This is the front guard of a 665 g toy robot that can hit a wall at 0.73 m/s. Taking the floor point under the middle of the wheel axle as datum (y rearward, z up, mm), it hangs from two M4 screws at x = ±8, y = -8, clamped against a face at z = 53. It must shield a line sensor board 24 wide, whose front edge is at y = -32, z = 16 to 17.5, and the gap between the tyres, which start at x = ±51 and reach forward to y = -35. An upright sensor board, 56 wide, has its front at y = -34.6 and its screw heads at y = -36.3, z = 58; its two 16 mm transducers at z = 72 reach forward to y = -47.3 and need a free view ahead. Make 20,000 a year.

A wide face on a narrow tab does the job in one stamped and folded piece of 1.5 mm 5052-H32. The face is 102 mm wide, to cover the gap between the tyres, and its front stands at y = -52.7. That leaves 19 mm between its back and the line sensor's board.

The lower part is upright from z = 10. Above a crease it leans back by 23 degrees and ends at z = 63, below the transducers. A notch in the middle lets a screwdriver through to the upright board's screws, and leaves an ear on each side.

Across its front row of three holes, the 24 mm tab has a section of 11.4 x 1.5² / 6 = 4.3 mm³. A push on the lower edge acts 42 mm below it, so the tab yields at 4.3 x 190 / 42 = 19 N. A hard low knock can therefore leave it bent; the gap behind is there for that. The curved slot is a smile.

The guard has to meet a flat wall first. With its face 10 mm further back, the transducers would reach 4.6 mm ahead of it and take the blow; at y = -52.7 it stands 5.4 mm ahead of them. A wall then bears on the crease, 14.5 mm below the tab, which yields at 4.3 x 190 / 14.5 = 56 N and stops the robot's 0.18 J in about 4 mm. That bends the tab by 180 / (4.3 x 190) = 0.22 rad, or 13 degrees, and it stays bent: the lower edge sinks from 10 to about 3 mm above the floor, and little more than 1 mm of the lead over the transducers is left. After such a knock the guard must be bent back, or the next one reaches them.

The model, in build123d:

```python
"""Bumper, drawn lying on its face. The origin is the middle of the front's lower edge, which is at (0, BUMPER_Y, BUMPER_Z) from the brief's datum; here y points up the robot, z to its rear, and x is reversed."""

import math
from build123d import *

GRID = 8
HOLE = 4.2  # passes an M4 screw
EDGE = GRID / 2  # from the last hole to a plate's edge
CORNER = 2
THICK, THIN = 2, 1.5  # sheet of the robot's deck and brackets, and of this part; each is bent to a radius of its thickness. There are no nuts here: an M4 screw holds by three turns in a tapped bracket and strips at about 2.6 kN
K_FACTOR = 0.38
TYRE_D = 70
AXLE_Z = TYRE_D / 2
DECK = AXLE_Z + 22  # top of the deck
NOSE_SCREW_Y = -GRID
BRACKET_HALF = 12
BUMPER_Y, BUMPER_Z, BUMPER_HALF = -52.7, 10, 51  # the front stands 5.4 ahead of the transducers
CHIN_HALF, CHIN_SLANT, CHIN_HIGH = 35, 20.5, 27.7
BROW_LEAN, BROW_HIGH, NOTCH_HIGH, NOTCH_HALF, EAR_INNER = 23, 26.5, 9.5, 25, 34.5
TAB_SAG = 14
SMILE_R, SMILE_LOW, SMILE_ARC, SMILE_W = 10.8, 18.4, 100, 3.6


def sin(degrees):
    return math.sin(math.radians(degrees))


def cos(degrees):
    return math.cos(math.radians(degrees))


def rounded(corners):
    """A polygon through corners (x, y) or (x, y, radius)."""
    with BuildSketch() as shape:
        Polygon(*[c[:2] for c in corners], align=None)
        for x, y, *radius in corners:
            if radius:
                fillet(shape.vertices().sort_by_distance((x, y, 0))[0], radius[0])
    return shape.sketch


def both_sides(corners):
    """Completes the +x half of an outline."""
    return corners + [(-x, *rest) for x, *rest in reversed(corners)]


def grid(xs, ys):
    return [(x, y) for x in xs for y in ys]


def steps(first, last):
    return [GRID * k for k in range(first, last + 1)]


def allowance(angle, thickness, radius=None):
    return math.radians(abs(angle)) * ((radius or thickness) + K_FACTOR * thickness)


def bend(start, end, angle, thickness, radius=None):
    """A bend that begins on the line from start to end and folds what lies to its left; positive is up."""
    start, end = Vector(start), Vector(end)
    along = (end - start).normalized()
    return dict(start=start, end=end, along=along, onward=Vector(-along.Y, along.X), angle=angle, radius=radius or thickness, width=allowance(angle, thickness, radius))


def bend_zone(b, margin=0):
    first, last = b["start"] - b["along"] * margin, b["end"] + b["along"] * margin
    return Face(Wire.make_polygon([first, last, last + b["onward"] * b["width"], first + b["onward"] * b["width"]]))


def folded(blank, thickness, bends):
    """The blank, folded bend by bend from its base outward."""
    flats = blank.cut(*[bend_zone(b, 0.2) for b in bends]).faces()
    flat_at = lambda point: min(range(len(flats)), key=lambda k: flats[k].distance_to(point))
    seats, elbows = {}, []
    for b in bends:
        middle = (b["start"] + b["end"]) / 2
        seat = seats.setdefault(flat_at(middle - b["onward"] * 0.1), Location())
        centre = b["start"] + Vector(0, 0, thickness + b["radius"] if b["angle"] > 0 else -b["radius"])
        turn = Location(centre) * Location((0, 0, 0), b["along"], b["angle"]) * Location(-centre)
        seats[flat_at(middle + b["onward"] * (b["width"] + 0.1))] = seat * turn * Location(-b["onward"] * b["width"])
        rise = Vector(0, 0, thickness)
        section = Face(Wire.make_polygon([b["start"], b["end"], b["end"] + rise, b["start"] + rise]))
        elbows.append(Solid.revolve(section, abs(b["angle"]), Axis(centre, b["along"] * math.copysign(1, b["angle"]))).moved(seat))
    with BuildPart() as sheet:
        add([Solid.extrude(flats[k], (0, 0, thickness)).moved(seat) for k, seat in seats.items()] + elbows)
    return sheet.part


def blank_of(outline, holes=(), windows=()):
    """A flat blank with grid holes (x, y) or (x, y, d) and windows."""
    with BuildSketch() as blank:
        add(rounded(outline))
        for d in {h[2] if len(h) > 2 else HOLE for h in holes}:
            with Locations(*[h[:2] for h in holes if (h[2] if len(h) > 2 else HOLE) == d]):
                Circle(d / 2, mode=Mode.SUBTRACT)
        for window in windows:
            add(rounded(window), mode=Mode.SUBTRACT)
    return blank.sketch


OUTER_R = 2 * THIN
TAB_Z = DECK - 2 * THICK  # top of the tab
BROW = CHIN_HIGH + allowance(BROW_LEAN, THIN)
TAB_ROOT = BROW + NOTCH_HIGH
TAB_RAMP = (TAB_Z - BUMPER_Z - CHIN_HIGH - NOTCH_HIGH * cos(BROW_LEAN) - OUTER_R) / sin(TAB_SAG)
TAB_KINK = TAB_ROOT + allowance(90 - TAB_SAG - BROW_LEAN, THIN) + TAB_RAMP
TAB_LEVEL_Y = BUMPER_Y + OUTER_R + NOTCH_HIGH * sin(BROW_LEAN) + TAB_RAMP * cos(TAB_SAG)
TAB_SCREWS = TAB_KINK + allowance(TAB_SAG, THIN) + NOSE_SCREW_Y - TAB_LEVEL_Y
BUMPER_OUTLINE = both_sides([(CHIN_HALF, 0, 4), (BUMPER_HALF, CHIN_SLANT, 4), (BUMPER_HALF, BROW + BROW_HIGH, 4), (EAR_INNER, BROW + BROW_HIGH, 3), (NOTCH_HALF, TAB_ROOT, CORNER),
                             (BRACKET_HALF, TAB_ROOT), (BRACKET_HALF, TAB_SCREWS + EDGE, CORNER)])
BUMPER_HOLES = grid(steps(-1, 1), (TAB_SCREWS, TAB_SCREWS - GRID))
BUMPER_BENDS = [bend((-BUMPER_HALF, CHIN_HIGH), (BUMPER_HALF, CHIN_HIGH), BROW_LEAN, THIN), bend((-BRACKET_HALF, TAB_ROOT), (BRACKET_HALF, TAB_ROOT), 90 - TAB_SAG - BROW_LEAN, THIN),
                bend((-BRACKET_HALF, TAB_KINK), (BRACKET_HALF, TAB_KINK), TAB_SAG, THIN)]


def smile():
    with BuildSketch() as slot:
        with BuildLine(mode=Mode.PRIVATE) as arc:
            CenterArc((0, SMILE_LOW + SMILE_R), SMILE_R, -90 - SMILE_ARC / 2, SMILE_ARC)
        SlotArc(arc.edge(), SMILE_W)
    return slot.sketch


with BuildPart() as bumper:
    with BuildSketch(mode=Mode.PRIVATE) as blank:
        add(blank_of(BUMPER_OUTLINE, BUMPER_HOLES))
        add(smile(), mode=Mode.SUBTRACT)
    add(folded(blank.sketch, THIN, BUMPER_BENDS))

result = bumper.part
```
